Cables with jackets of 8 to 12 mm are held down in a fibre drawer by this part, which must keep a 100 N pull from reaching the splices. It sits on two upright M3 studs, 21 apart, whose centre line is the datum. Between them, a bed with its top 9 above the floor has a hollow 14 wide and 3.5 deep, of radius 8.75, along the cable. Nuts on spring washers press on the part with about 330 N each; the studs end 29 above the floor. Along the cable there are 8 mm free on the side toward the cover's edge. The rooms are at 0 to 50 °C, and the grip has to last for years. With four in a panel, 12,000 are wanted annually.

The part is a short beam pressed down at both ends with the cable in its middle. It is sawn from extruded aluminium, EN AW-6060 T66. Glass-filled nylon (PA6-GF30) would mould cheaply at 12,000 a year, but is not strong enough for a load that stays on for years.

Its underside has a hollow that matches the bed's, 3.5 deep. Closed, the two leave 7 mm, so an 8 mm jacket is still squeezed; a 12 mm one lifts the saddle by 5, and the nuts still have full thread.

The ends are 4 thick, and the back is arched to 8 so that 4.5 remains over the hollow. There the bending is 330 x 10.5 = 3,500 Nmm on a section of 14 x 4.5, or about 74 MPa. Left flat at 4, only 0.5 would remain.

Damp PA6-GF30 bears 74 MPa for a short time, but for years at 50 °C only about 30. A nylon saddle of this section would thus be loaded about 2.5 times too high: it would sag, lose grip and might crack. The aluminium's proof stress is about 150 MPa, twice the 74, and it does not creep at 50 °C.

The bar is extruded in this section, sawn to 14 and drilled 3.4. Sawing leaves sharp edges, so those at the ends of the hollow are broken by 0.5 to spare the jacket, and the others are deburred.

It is 30 x 14, which keeps 1 mm from the cover's edge. The stud holes are 3.4, and the sides are straight.

The part in FreeCAD (millimetres):

```python
"""Clamp saddle, sawn from extruded aluminium EN AW-6060 T66."""

import FreeCAD as App
import Part
from FreeCAD import Vector

M3_CLEAR = 3.4
CLAMP_L = 30
CLAMP_W = 14
STUD_PITCH = 21
SADDLE_T = 4
SADDLE_H = 8
JAW_W = 14
JAW_DEEP = 3.5
EDGE = 0.5  # broken off the hollow's ends, to spare the jacket

y = -CLAMP_W / 2
hollow = Part.Arc(
    Vector(-JAW_W / 2, y, 0), Vector(0, y, JAW_DEEP), Vector(JAW_W / 2, y, 0)
).toShape()
right = Part.makePolygon([
    Vector(JAW_W / 2, y, 0),
    Vector(CLAMP_L / 2, y, 0),
    Vector(CLAMP_L / 2, y, SADDLE_T),
    Vector(JAW_W / 2, y, SADDLE_T),
])
back = Part.Arc(
    Vector(JAW_W / 2, y, SADDLE_T), Vector(0, y, SADDLE_H), Vector(-JAW_W / 2, y, SADDLE_T)
).toShape()
left = Part.makePolygon([
    Vector(-JAW_W / 2, y, SADDLE_T),
    Vector(-CLAMP_L / 2, y, SADDLE_T),
    Vector(-CLAMP_L / 2, y, 0),
    Vector(-JAW_W / 2, y, 0),
])
profile = Part.Wire([hollow] + right.Edges + [back] + left.Edges)
saddle = Part.Face(profile).extrude(Vector(0, CLAMP_W, 0))

hollow_ends = [
    e for e in saddle.Edges
    if isinstance(e.Curve, Part.Circle) and e.CenterOfMass.z < SADDLE_T  # the hollow's, not the back's
]
saddle = saddle.makeChamfer(EDGE, hollow_ends)

stud_holes = [
    Part.makeCylinder(M3_CLEAR / 2, SADDLE_H, Vector(x, 0, 0))
    for x in (-STUD_PITCH / 2, STUD_PITCH / 2)
]

result = saddle.cut(stud_holes)
Part.show(result)
```
